We need the first section of a toy lizard's jointed tail, orange and scaly, 100,000 a year. It swings freely 37 degrees each way when the toy turns. Children lift the 220 g toy by the tail.

Datum: the pivot's upright axis, y rearward, z from the floor.

- Pivot post: 5.0 mm at its foot, with 0.6 degrees of draft, from a seat at z 5.9. A 6.8 mm boss of the trunk comes down on it at z 14.3.
- Two 3 mm studs, tops at z 7.8, stand 7.5 mm from the axis, 54.9 degrees to either side of straight ahead. They are there to end the swing.
- The trunk's edge is at z 24 as far back as y 12.
- The next section hinges at y 47, 12 degrees each way, on a 1.5 mm pin from z 4.0 to 18.0. Its nose is 15.8 mm wide at its base, from z 5.45 to 16.3. The pin goes in from below, and must not show on top.

Orange ABS, injection moulded, gives colour and scales in one step. The shell opens downward, and a side core forms the rear mouth.

In front, an 8 mm hub with a 5.2 mm bore turns on the post. It ends at z 14, 0.3 mm below the trunk's boss, and the skin above it is open by about 7.6 mm to let that boss in. A lug 1.6 mm wide reaches 8.5 mm forward from the axis and down to z 6.0. It overlaps the studs by 1.8 mm in height and meets them at 37 degrees.

The hub's outside narrows by 0.6 degrees a side from 8.0 mm at its top to 7.8 mm at its foot, because the core round it draws downward. If it narrowed upward from 8.0 mm at z 8.1, it would be 7.9 mm at z 12.5, and catch the core by 0.05 mm a side.

The mouth holds the next nose from above and below, so a lift doesn't load the pin as a cantilever. It is 17.7 mm wide at its floor, which leaves the 15.8 mm nose room to swing. The pin's 1.6 mm hole passes the 1.5 mm floor and ends 1.4 mm deep in a 2 mm roof, so the top stays closed. Two raised folds break up the long root into what look like more rings.

The part in build123d (millimetres):

```python
"""Tail root."""

import math
import random
from bisect import bisect
from functools import cache
from itertools import accumulate, pairwise
from build123d import *

ADD, CUT = Mode.ADD, Mode.SUBTRACT
WALL = 1.5
DRAFT = 0.6
LEAD_IN = 0.3
SKIN_LEAN = 0.08  # the skin's slope at its rim
LEG_Z = 8.1
HUB_BORE = 5.2
HUB_D = 8
HUB_Z = 5.9
HUB_TOP = 14
FLANGE_D = 6.8
TAIL = [(47, 36, 10.3, 18.6, 3.8), (16.5, 9, 9.5, 17.2, 3.5), (15, 6, 8.7, 15.8, 3.2), (15, 5, 7.8, 14.3, 2.9), (11.5, 6, 6.9, 12.8, 2.6),
        (9, 6, 6.1, 11.3, 2.3), (8.5, 6, 5.3, 9.9, 2), (7.5, 8, 4.6, 8.5, 1.7), (15, 9, 1.9, 4.8, 1.6)]
TAIL_FULL = 2.3
RING_SWING = 12
SCALED_SECTIONS = 8
ROOT = [(0, 9.6, 23, 2.3), (10, 11.1, 22, 2.3), (22, 10.9, 20, 2.3), (35, 10.45, 18.9, 2.3)]
ROOT_FOLDS, FOLD_H = [(5, -0.4, 20), (19, 0.15, 33)], 0.9  # two false rings on the root: start, height there, and end
TAIL_LAP, RING_STEP = 2.2, 0.11  # each section laps over the next joint; the next starts lower, by this share of its height
TAIL_WALL, TAIL_ROOF, TAIL_CAP, TAIL_SEAT, TAIL_PLAY, NOSE_L = 1.1, 2, 0.6, 1.3, 0.15, 1.9
TAIL_PINS = (14, 12, 12, 10, 8, 8, 6, 6)  # lengths of the hinge pins, DIN 1475
LUG_W = 1.6
LUG_L = 8.5
PIN_BORE = 1.6
PIN_GRIP = 1.42
TAIL_SCALE = 4
SCALE_RISE = 0.12
SCUTE_STEP = 1.9
SCUTE = [1.5 - 0.7j, 1.5 + 0.7j, 0.75j, -1.5 + 0.7j, -1.5 - 0.7j, -0.75j]  # toes and brows carry one row of these plates
SCALE_LIMIT = 0.17  # on flanks steeper than this the scales fade out, so that the shells leave their moulds


def posts(places, d, z0, z1, mode=ADD, draft=DRAFT, on=Plane.XY):
    """Round bosses or cored holes, d across at z0, that narrow toward z1."""
    for x, y in places:
        plane = Plane(on.from_local_coords((x, y, z0)), on.x_dir, on.z_dir * (z1 - z0))
        high, lean = abs(z1 - z0), math.tan(math.radians(draft))
        add(Solid.make_cone(d / 2, d / 2 - high * lean, high, plane) if draft else Solid.make_cylinder(d / 2, high, plane), mode=mode)


def holes(places, d, z0, z1, on=Plane.XY):
    posts(places, d, z0, z1, CUT, 0, on)


def lead_ins(places, d, mouth, way, on=Plane.XY):
    """Chamfers the mouths of bores that run this way from them."""
    posts(places, d + 2 * LEAD_IN, mouth, mouth + way * (LEAD_IN + 0.1), CUT, 45, on)


def block(xs, ys, z0, z1, mode=ADD, draft=DRAFT, r=0, on=Plane.XY):
    """A rib, pad or pocket that has its full size at z0 and narrows toward z1; r rounds its corners."""
    with BuildSketch(on.offset(z0)) as plan:
        with Locations((sum(xs) / 2, sum(ys) / 2)):
            size = abs(xs[1] - xs[0]), abs(ys[1] - ys[0])
            RectangleRounded(*size, r) if r else Rectangle(*size)
    extrude(plan.sketch, amount=z1 - z0, taper=draft, mode=mode)


def about(middle, size):
    return middle - size / 2, middle + size / 2


def even(rows, count):
    """Rows at even steps, on curves that pass through the given ones and never overshoot them."""
    steps = [math.hypot(b[0] - a[0], b[1] - a[1], b[3] - a[3], b[5] - a[5]) for a, b in pairwise(rows)]
    rates = [[(v - u) / h for u, v in zip(a, b)] for (a, b), h in zip(pairwise(rows), steps)]
    slopes = [rates[0], *([2 * p * q / (p + q) if p * q > 0 else 0 for p, q in zip(a, b)] for a, b in pairwise(rates)), rates[-1]]
    run, out = [0, *accumulate(steps)], []
    for i in range(count):
        s = i * run[-1] / (count - 1)
        k = min(bisect(run, s), len(steps)) - 1
        t, h = (s - run[k]) / steps[k], steps[k]
        out.append([(1 + 2 * t) * (1 - t) ** 2 * a + t * (1 - t) ** 2 * h * p + t * t * (3 - 2 * t) * b + t * t * (t - 1) * h * q
                    for a, b, p, q in zip(rows[k], rows[k + 1], slopes[k], slopes[k + 1])])
    return out


def ahead(heading):
    """The level direction so many degrees from +Y toward +X."""
    return Vector(math.sin(math.radians(heading)), math.cos(math.radians(heading)))


def arch(x, y, heading, half, base, top, full):
    """An upright section on a flat base. full: 2 is an ellipse, 3 is fuller; both sides lean in, for draft."""
    high, lean = top - base, min(SKIN_LEAN * abs(top - base), half / 3)
    turns = [(math.cos(k * math.pi / 100), round(math.sin(k * math.pi / 100), 9) ** (2 / full)) for k in range(101)]
    fine = [complex((half - lean * rise) * math.copysign(abs(c) ** (2 / full), c), high * rise) for c, rise in turns]
    run = [0, *accumulate(abs(b - a) for a, b in pairwise(fine))]
    spots = [(bisect(run, run[-1] * k / 12) - 1, run[-1] * k / 12) for k in range(1, 12)]
    points = [fine[0], *(fine[i] + (fine[i + 1] - fine[i]) * (s - run[i]) / (run[i + 1] - run[i]) for i, s in spots), fine[-1]]
    points = [Vector(p.real, p.imag) for p in points]
    ways = [Vector(-lean, way * high).normalized() * (run[-1] / 12) for way in (1, -1)]
    outline = Wire([Edge.make_spline(points, ways, parameters=list(range(13)), scale=False), Edge.make_line(points[-1], points[0])])
    return Plane((x, y, base), x_dir=ahead(heading + 90), z_dir=-ahead(heading)) * outline


def dome(row, depth):
    """Rows that round off an end, so far beyond it."""
    x, y, heading, half, base, top, full = row
    places = [(f, Vector(x, y) + ahead(heading) * depth * (1 - f ** 1.8) ** 0.6) for f in (0.9, 0.78, 0.62, 0.45, 0.25)]
    return [(p.X, p.Y, heading, half * f, base, base + (top - base) * f, full) for f, p in places]


def sculpt(rows, wall=0, front=0, rear=0, count=14):
    """A smooth body through rows (x, y, heading, half width, base, top, fullness), with domes of the depths front and rear.
    With wall: the room inside it, which runs out through the base and through an end that has no dome."""
    if wall:
        inner = []
        for k, (x, y, heading, half, base, top, full) in enumerate(rows):
            a, b = rows[max(k - 1, 0)], rows[min(k + 1, len(rows) - 1)]
            step, way = math.dist(a[:2], b[:2]), math.copysign(1, top - base)
            p = Vector(x, y) + ahead(heading) * ((k == len(rows) - 1 and not rear) - (k == 0 and not front))
            inner.append((p.X, p.Y, heading, half - wall * math.hypot(1, (b[3] - a[3]) / step), base - way / 2,
                          top - way * wall * math.hypot(1, (b[5] - a[5]) / step), full))
        rows = inner
    rows = [*(dome(rows[0], wall - front)[::-1] if front else []), *rows, *(dome(rows[-1], rear - wall) if rear else [])]
    return Solid.make_loft([arch(*row) for row in even(rows, count)])


def spine(rows, base):
    """Rows (y, half width, top, fullness) of a body that lies along Y; base is a height, or gives one for each y."""
    return [(0, y, 0, half, base(y) if callable(base) else base, top, full) for y, half, top, full in rows]


def under(rim, plane=Plane.YZ):
    """All that lies below a rim, which is given as a side view."""
    (first, start), (last, end) = rim[0], rim[-1]
    outline = Wire.make_polygon([(u, v, -300) for u, v in [(first - 120, start), *rim, (last + 120, end), (last + 120, -60), (first - 120, -60)]])
    return plane * Solid.extrude(Face(outline), (0, 0, 600))


def trimmed(corners, way, limit):
    """What is left of a polygon short of a straight fence; its points are complex numbers."""
    left = []
    for a, b in pairwise([*corners, corners[0]]):
        s, t = (a / way).real - limit, (b / way).real - limit
        if s <= 0:
            left.append(a)
        if s * t < 0:
            left.append(a + (b - a) * s / (s - t))
    return left


def scales(face, pitch, keep=lambda p: True, row=False):
    """Raised scales that pack a face, as (a point of the face, their outlines, their faces). pitch gives their size at a point; row: only along its crest.
    On steep flanks they get lower, so that each leaves the mould."""
    surface, dice = face.geom_adaptor(), random.Random(1)
    u0, u1, v0, v1 = surface.Bounds()
    spot = lambda u, v: Vector(surface.Value(u, v))
    border = [tuple(edge @ (k / n)) for edge in face.edges() for n in [math.ceil(edge.length)] for k in range(n + 1)]
    seeds = []
    tries = [(dice.uniform(u0, u1), dice.uniform(v0, v1)) for _ in range(int(25 * face.area / pitch(face.center()) ** 2))]
    for u, v in [((u0 + u1) / 2, v0 + (v1 - v0) * k / 400) for k in range(401)] if row else tries:
        p = spot(u, v)
        at, size = tuple(p), pitch(p)
        if all(math.dist(at, s[0]) > (SCUTE_STEP if row else 0.78 * size) for s in seeds) and all(math.dist(at, b) > 0.4 * size for b in border):
            seeds.append((at, u, v))
    outlines, faces, inside = [], [], None
    for at, u, v in seeds:
        p = Vector(at)
        du, dv, size = (spot(u + 1e-4, v) - p) * 1e4, (spot(u, v + 1e-4) - p) * 1e4, pitch(p)
        normal = du.cross(dv).normalized() * math.copysign(1, du.cross(dv).Z)
        if normal.Z < SCALE_LIMIT or not keep(p) or not face.is_inside(p, 0.01):
            continue
        frame, inside = Plane(p, du, normal), inside or p
        across, along = frame.x_dir, frame.y_dir
        flat = lambda q: complex(q.dot(across), q.dot(along))
        cell = SCUTE if row else [0.66 * size * complex(math.cos(k * math.pi / 3), math.sin(k * math.pi / 3)) for k in range(6)]
        fences = [(s[0], 0.5, 0.14) for s in seeds if 0 < math.dist(at, s[0]) < 2 * size] + [(b, 1, 0.35) for b in border if math.dist(at, b) < size]
        for other, share, gap in fences:  # each scale ends half way to its neighbours
            way = flat(Vector(other) - p)
            cell = trimmed(cell, way / abs(way), abs(way) * share - gap)
        while len(cell) > 4 and (short := min((abs(cell[k] - cell[k - 1]), k) for k in range(len(cell))))[0] < 0.27 * size:
            cell.pop(short[1])

        def on_skin(c):
            a, b, e, f = u, v, flat(du), flat(dv)
            for _ in range(4):
                miss = c - flat(spot(a, b) - p)
                a, b = a + (miss / f).imag / (e / f).imag, b + (miss / e).imag / (f / e).imag
            return spot(a, b)

        corners, middle = [on_skin(c) for c in cell], sum(cell) / len(cell)
        middle += flat(Vector(0, 0, 1)) * 0.2 * size * (1 - normal.Z)
        sag = sum((corner - p).dot(normal) for corner in corners) / len(corners)
        for rise in (sag * (0.3 if row else 0.8) + SCALE_RISE * size * 0.85 ** k for k in range(9)):
            crown = [p + across * c.real + along * c.imag + normal * rise for c in (middle + (c - middle) * 0.72 for c in cell)]
            if all((corners[k] - corners[k - 1]).cross(crown[k - j] - corners[k - j]).normalized().Z > 0.06 for k in range(len(cell)) for j in (0, 1)):
                feet = [Edge.make_spline([corners[k - 1], on_skin((cell[k - 1] + cell[k]) / 2), corners[k]]) for k in range(len(cell))]
                if any((foot @ 0.5 - (foot @ 0 + foot @ 1) / 2).length > 0.3 for foot in feet):
                    break
                outlines.append(Wire(feet))
                faces += [Face(Wire.make_polygon(crown)), *(Face.make_surface_from_curves(foot, Edge.make_line(crown[k - 1], crown[k])) for k, foot in enumerate(feet))]
                break
    return inside, outlines, faces


def hide(solid, point):
    """The sculpted face that lies nearest to a point."""
    return min(solid.faces().filter_by(GeomType.BSPLINE), key=lambda face: face.distance_to(point))


def scaled(solid, skins):
    """The solid, with the scales of these skins raised on their faces."""
    plain, textured = solid.faces(), []
    for inside, outlines, faces in (skin for skin in skins if skin[1]):
        host = hide(solid, inside)
        plain.remove(host)
        textured += [host.make_holes(outlines), *faces]
    return Part([Solid(Shell([*plain, *textured]))])


def hub(at):
    """The eye by which the tail turns on its post. It narrows downward, as the core round it draws that way."""
    posts([at], HUB_D, HUB_TOP, HUB_Z)


def hub_bore(at):
    posts([at], FLANGE_D + 0.6, HUB_TOP, 30, CUT, -DRAFT)
    posts([at], HUB_BORE, HUB_Z, HUB_TOP + 0.1, CUT)
    lead_ins([at], HUB_BORE, HUB_Z, 1)


SWING_SIN, SWING_COS = math.sin(math.radians(RING_SWING)), math.cos(math.radians(RING_SWING))


def pin_foot(k):
    """The lower end of the pin in section k's mouth. It passes the floor and the next section's nose, and ends blind in the roof."""
    return TAIL[k][3] - TAIL_CAP - TAIL_PINS[k]


def mouth_floor(k):
    return pin_foot(k) + TAIL_SEAT


def mouth_half(k):
    """Half the width of section k's mouth; the flanks have leant in a little at the height of its floor."""
    return TAIL[k][2] - TAIL_WALL - 0.22 * (mouth_floor(k) - TAIL[k][4])


def nose_half(k):
    """Half the width of section k's nose, which stays clear of the mouth at the end of the swing."""
    return mouth_half(k - 1) * SWING_COS - TAIL_LAP * SWING_SIN - 2 * TAIL_PLAY


def nose_top(k):
    """The top of section k's nose. It bears on the roof while its pin is pressed in, so the room above it comes off the pin's seat there."""
    return TAIL[k - 1][3] - TAIL_ROOF - 2 * TAIL_PLAY


def tail_shoulders(k):
    """All ahead of the shoulders of section k, which end its swing."""
    wide = (TAIL[k - 1][2] - 0.8) * SWING_COS - TAIL_LAP * SWING_SIN
    middle, sweep = TAIL_LAP / SWING_COS + TAIL_PLAY, SWING_SIN / SWING_COS - TAIL_PLAY / wide
    plan = Wire.make_polygon([(0, middle), (12, middle + 12 * sweep), (12, -5), (-12, -5), (-12, middle + 12 * sweep)])
    return Solid.extrude(Face(plan).moved(Pos(0, -0.012 * mouth_floor(k - 1), 0)), (0, 0.24, 20))


def tail_rim(k):
    """The underside of section k: its nose rides on the floor of the one before it."""
    bottom = TAIL[k][4]
    if k == 0:
        return [(13, LEG_Z), (25, bottom)]
    swept = TAIL_LAP * SWING_COS + TAIL[k - 1][2] * SWING_SIN + TAIL_PLAY
    return [(swept, mouth_floor(k - 1) + TAIL_PLAY), (swept + 0.3, bottom)]


def socket_end(k):
    """How far forward the mouth of section k is hollow."""
    return tail_rim(k)[1][0] + 1 if k else TAIL[0][0] - 8


def tail_socket(k):
    """The mouth of section k and the hollow before it, which a side core forms."""
    length, _, _, top, _ = TAIL[k]
    deep, end = socket_end(k), length + TAIL_LAP
    section = lambda y, wide, floor, roof, less: arch(0, y, 0, wide - less, floor + less, roof - less, TAIL_FULL)
    wide, floor, roof = mouth_half(k), mouth_floor(k), top - TAIL_ROOF
    socket = Solid.make_loft([section(y, wide, floor, roof, (end - y) * 0.01) for y in (deep - 1.5 * (k == 0), end + 1)], ruled=True)
    if k == 0 or TAIL_PINS[k - 1] < 8:
        return socket
    wide, floor, roof = min(nose_half(k) - TAIL_WALL, wide - 0.4), max(tail_rim(k)[0][1] + TAIL_WALL, floor + 0.4), nose_top(k) - WALL
    return socket + Solid.make_loft([section(y, wide, floor, roof, (deep - y) * 0.012) for y in (NOSE_L, deep + 0.1)], ruled=True)


ROOT_ROWS = spine([*ROOT, (TAIL[0][0] + TAIL_LAP, *TAIL[0][2:4], TAIL_FULL)], lambda y: max(6 - y / 3, TAIL[0][4] - 0.5))


def root_fold(start, low, end):
    steps = [(start, low), (end, FOLD_H), (end + 0.6, -0.4)]
    rows = [(y, rise, next(row for row in even(ROOT_ROWS, 200) if row[1] >= y)) for y, rise in steps]
    return Solid.make_loft([arch(0, y, 0, row[3] + rise, TAIL[0][4] - 0.3, row[5] + rise, TAIL_FULL) for y, rise, row in rows], ruled=True)


@cache
def tail_shell(k):
    length, _, half, top, bottom = TAIL[k]
    tip = k == len(TAIL) - 1
    with BuildPart() as section:
        if k == 0:
            add([body - under(tail_rim(0)) for body in (sculpt(ROOT_ROWS, front=ROOT[0][1], count=18), *(root_fold(*fold) for fold in ROOT_FOLDS))])
            with BuildPart(mode=CUT):
                add(sculpt(ROOT_ROWS, WALL, front=ROOT[0][1], count=18))
                block(about(0, 40), (socket_end(0), length + 8), 0, 30, CUT, draft=-2)
                posts([(0, 0)], FLANGE_D + 3, HUB_TOP - WALL, 30, CUT, -DRAFT)
                block(about(0, LUG_W), (-12, 0), LEG_Z, 30, CUT, -DRAFT)
            block(about(0, LUG_W), (-LUG_L, 0), LEG_Z, HUB_Z + 0.1)
            hub((0, 0))
            hub_bore((0, 0))
        else:
            wide, high, low = TAIL[k - 1][2:]
            step, seat, nape = RING_STEP * (high - low), tail_rim(k)[0][1], nose_top(k)
            swell = [(TAIL_LAP + 0.4 * length, (wide + half) / 2 - 0.1, top + 0.5)] * (not tip)
            rows = [(TAIL_LAP - 0.3, wide - 0.4, high - step), *swell, (length + (-2.2 if tip else TAIL_LAP), half, top)]
            add(sculpt(spine([(*row, TAIL_FULL) for row in rows], bottom - 0.5), rear=2.2 * tip, count=14) - tail_shoulders(k))
            add(Solid.make_loft([arch(0, y, 0, nose_half(k), seat - 0.3, nape, TAIL_FULL) for y in (-NOSE_L - 1, tail_rim(k)[1][0])], ruled=True))
            add(under(tail_rim(k)), mode=CUT)
            add(Solid.make_box(40, 5, 30, Plane((-20, -NOSE_L - 5.15, bottom), (1, 0, 0), (0, 0.015, 1))), mode=CUT)
            holes([(0, 0)], PIN_GRIP, seat, high)
            lead_ins([(0, 0)], PIN_GRIP, seat, 1)
        if tip:
            block(about(0, 2.6), (5.2, length - 4), bottom - 0.5, bottom + 2.6, CUT, draft=8, r=1)
        else:
            add(tail_socket(k), mode=CUT)
            holes([(0, length)], PIN_BORE, bottom, top - TAIL_CAP)
            lead_ins([(0, length)], PIN_BORE, bottom, 1)
    return section.part


@cache
def tail_skin(k):
    length, _, half, _, _ = TAIL[k]
    crests = [length / 2 + TAIL_LAP] if k else [*(end - 4 for *_, end in ROOT_FOLDS), length - 4]
    return [scales(hide(tail_shell(k), (0, y, TAIL[k][3] + 3)), lambda p: min(TAIL_SCALE, half / 2), lambda p: k or p.Y > 10) for y in crests]


k = 0

result = scaled(tail_shell(k), tail_skin(k)) if k < SCALED_SECTIONS else tail_shell(k)
```
